In a robot's forearm drive the belt runs far behind the hollow gear that it turns. This part carries the drive across and leaves the middle free for a cable tube that turns with the forearm, 17.5 mm in diameter, with 18.6 mm bushes that pass through on assembly.

Measure from the end face of the gear's input hub, toward the motor.
- Hub: 32 mm outside, 19 mm bore, six M3 threads on a 25.5 mm circle; 6 mm of its length stands free of the gear's housing.
- Bearing: 40 × 52 × 7 mm, from 56.5 to 63.5 mm; it goes on from the belt's end.
- Belt: 3 mm pitch, round teeth, 6 mm wide, middle at 87.5 mm. It comes from a 24-tooth pulley, and this part must turn 1.75 times slower.
- The casting leaves a 48 mm passage.

It runs at 3,000 rpm with up to 1.7 N m, and the belt pulls with 84 N. Make 300 a year.

A slowdown of 1.75 from 24 teeth asks for 42. At 3 mm pitch these measure 39.35 mm over the tips, just less than the bearing's 40 mm bore. So the teeth can be cut into the tube itself, and the bearing slides on over them to a 40.01 mm seat and a 43 mm shoulder. One piece then replaces pulley, shaft and coupling, and all its diameters are turned on one axis.

The tube is 94 mm long with a 32 mm bore. Near the hub a 4 mm web closes in to 19 mm and takes the six M3 screws, whose heads lie inside the bore. A 32.03 mm socket, 3 mm deep, centres it on the hub.

The teeth are 7 mm long for the 6 mm belt. They end in a neck of 36.4 mm, 3 mm long, in which a shaper's cutter runs out freely. A 50 mm hob needs 7.9 mm, and would cut 4.9 mm into the tube behind the neck; that does no harm, as the bearing's seat begins 19.5 mm from the teeth. Under the grooves 2.4 mm of wall remains. It is turned from 6061 and hard anodised, because the belt would wear bare aluminium. The bearing's seat and the socket are masked: a 0.05 mm coat grows outward by half its thickness, which would add 0.05 mm to the seat's diameter and take as much from the socket's, and the socket has only 0.03 mm of play on the hub.

The model, in CadQuery:

```python
"""J4 input tube.

z = 0 is the end face of the gear's input hub, and z points into the gear: what the brief measures toward the motor is negative here.
J1 to J4 are the robot's joints, counted from the floor; J4 turns the forearm.
"""

import math
import cadquery as cq

FOREARM_X = 213  # J3 to the forearm's rear face
LEAD = 0.5  # lead-in chamfer of bores and spigots
FIT = 0.03
SCREW_HOLE = 3.4
J4_BEARING_X = 97

GROOVE_DEPTH, GROOVE_BOTTOM, GROOVE_TIP = 1.28, 0.91, 0.3  # in a pulley: depth, radius of the bottom and of the tips
TOOTH_LAND = 0.38
GROOVE_FLARE, GROOVE_RUN_OUT = 7, 0.02  # degrees a flank; a tip's radius ends so far outside the pulley
GEAR_BORE = 19
HUB_D, HUB_DEPTH, HUB_CIRCLE = 32, 55.5, 25.5  # hollow input: diameter, depth, circle
PILOT_DEPTH = 3  # of a gear's output in the link that it carries
BELT_PITCH, BELT_WIDTH = 3, 6
TEETH = round(24 * 1.75)
J4_BELT_X = 73
J4_BEARING = (40, 52, 7)

J4_INPUT_X = FOREARM_X + PILOT_DEPTH - HUB_DEPTH
J4_TEETH_START, J4_TEETH_END = (J4_BELT_X + way * (BELT_WIDTH + 1) / 2 - J4_INPUT_X for way in (-1, 1))
BEARING_START = J4_BEARING_X - 1 - J4_INPUT_X
BEARING_END = J4_BEARING_X + J4_BEARING[2] - J4_INPUT_X
WEB = 4  # the screws' grip
TOP = 3

rim = round(TEETH * BELT_PITCH / math.pi - 2 * TOOTH_LAND, 2) / 2
seat = (J4_BEARING[0] + 0.01) / 2
body = 43 / 2
neck = 36.4 / 2
tube = 32 / 2
bore = GEAR_BORE / 2
hub = (HUB_D + FIT) / 2

outside = [
    (rim - LEAD, J4_TEETH_START),
    (rim, J4_TEETH_START + LEAD),
    (rim, J4_TEETH_END),  # the teeth run out into a neck
    (neck, J4_TEETH_END),
    (neck, J4_TEETH_END + 3),
    (rim, J4_TEETH_END + 3),
    (rim, BEARING_START),
    (seat, BEARING_START),
    (seat, BEARING_END),
    (body - LEAD, BEARING_END),
    (body, BEARING_END + LEAD),
    (body, TOP - LEAD),
    (body - LEAD, TOP),
]
inside = [
    (hub + LEAD, TOP),
    (hub, TOP - LEAD),
    (hub, 0),
    (bore + LEAD, 0),
    (bore, -LEAD),
    (bore, -WEB + LEAD),
    (bore + LEAD, -WEB),
    (tube, -WEB),
    (tube, J4_TEETH_START + LEAD),
    (tube + LEAD, J4_TEETH_START),
]


def polar(r, angle):
    return r * math.cos(math.radians(angle)), r * math.sin(math.radians(angle))


def mirrored(point):
    return point.x, -point.y


def groove():
    """A pulley's groove on x: a round bottom, flared flanks and rounded tips."""
    centre = cq.Vector(rim - GROOVE_DEPTH + GROOVE_BOTTOM, 0)
    along, across = cq.Vector(*polar(1, GROOVE_FLARE)), cq.Vector(*polar(1, GROOVE_FLARE + 90))
    root, start = centre + across * GROOVE_BOTTOM, centre + across * (GROOVE_BOTTOM + GROOVE_TIP)
    flank = math.sqrt((rim + GROOVE_RUN_OUT - GROOVE_TIP) ** 2 - start.dot(across) ** 2) - start.dot(along)
    tip_centre = start + along * flank
    outward = tip_centre.normalized()
    shoulder = root + along * flank
    middle = tip_centre + (outward - across).normalized() * GROOVE_TIP
    crest = tip_centre + outward * GROOVE_TIP
    return (
        cq.Workplane("XY", origin=(0, 0, J4_TEETH_START))
        .moveTo(*mirrored(root))
        .threePointArc((rim - GROOVE_DEPTH, 0), (root.x, root.y))
        .lineTo(shoulder.x, shoulder.y)
        .threePointArc((middle.x, middle.y), (crest.x, crest.y))
        .lineTo(rim + GROOVE_DEPTH, crest.y)
        .lineTo(rim + GROOVE_DEPTH, -crest.y)
        .lineTo(*mirrored(crest))
        .threePointArc(mirrored(middle), mirrored(shoulder))
        .close()
        .extrude(J4_TEETH_END - J4_TEETH_START)
    )


one = groove().val()
grooves = cq.Workplane("XY").polarArray(0, 0, 360, TEETH).eachpoint(lambda place: one.moved(place))

screw_holes = (
    cq.Workplane("XY", origin=(0, 0, -WEB - 0.1))
    .polarArray(HUB_CIRCLE / 2, 0, 360, 6)
    .circle(SCREW_HOLE / 2)
    .extrude(WEB + 0.2)
)

pulley = (
    cq.Workplane("XZ")
    .polyline(outside + inside)
    .close()
    .revolve(360, (0, 0), (0, 1))
    .cut(grooves)
    .cut(screw_holes)
)

result = pulley
```
